- This part closes the outer end of a peristaltic pump's rotor. It keeps four rollers on their pins and the tube on the rollers.
- Datum: the end face of the rotor's 11 mm hub, on its axis.
- Pins: four of 3 mm, 90 degrees apart, 10 mm from the axis, standing 3 mm out of the datum.
- Rollers: 8 mm across, free to turn, ending 0.15 mm below the datum.
- One M3 pan-head screw on the axis clamps the part to the hub.
- Track: a fixed arc of 16.56 mm radius that reaches 2 mm past the datum. Between it and the rollers the tube is squeezed to 2.56 mm.
- A clear door lies 8 mm in front of the datum; the screw's head needs 2.4 mm of that.
- Up to 100 rpm, with light side pressure from the tube. Wiped with mild detergent.
- 1500 a year.

A flat washer with five holes does this job, so it is cut by laser from 3 mm 5052 sheet, tumbled and anodised black. Nothing needs turning.

The diameter follows from the tube. At 31 mm the disc reaches 1.5 mm beyond the rollers and leaves 1.06 mm to the track. The tube is 2.56 mm thick when squeezed and can't creep out over the edge, yet the disc doesn't touch the track.

At 3 mm thick the disc ends flush with the pins. They pass through it and stop it turning on the hub, so the rollers' drag can't unscrew the single central screw.

All five holes are 3.2 mm. The 0.2 mm of play lets the disc drop over four pressed pins that are never perfectly placed. With the screw's head in front, 2.6 mm remains to the door.

The part in FreeCAD (millimetres):

```python
"""Rotor disc."""

import math

import FreeCAD as App
import Part
from FreeCAD import Vector

ROTOR_D = 31
DISC_T = 3
ROLLERS = 4
ROLLER_R = 10


def ring(radius, count, z=0, start=0):
    angles = [math.radians(start + 360 / count * k) for k in range(count)]
    return [Vector(radius * math.cos(a), radius * math.sin(a), z) for a in angles]


def barrel(d, low, high, at=Vector(0, 0, 0)):
    return Part.makeCylinder(d / 2, high - low, at + Vector(0, 0, low))


disc = barrel(ROTOR_D, 0, DISC_T)
for point in [Vector(0, 0, 0), *ring(ROLLER_R, ROLLERS, start=45)]:
    disc = disc.cut(barrel(3.2, 0, DISC_T, point))

result = disc
Part.show(result)
```
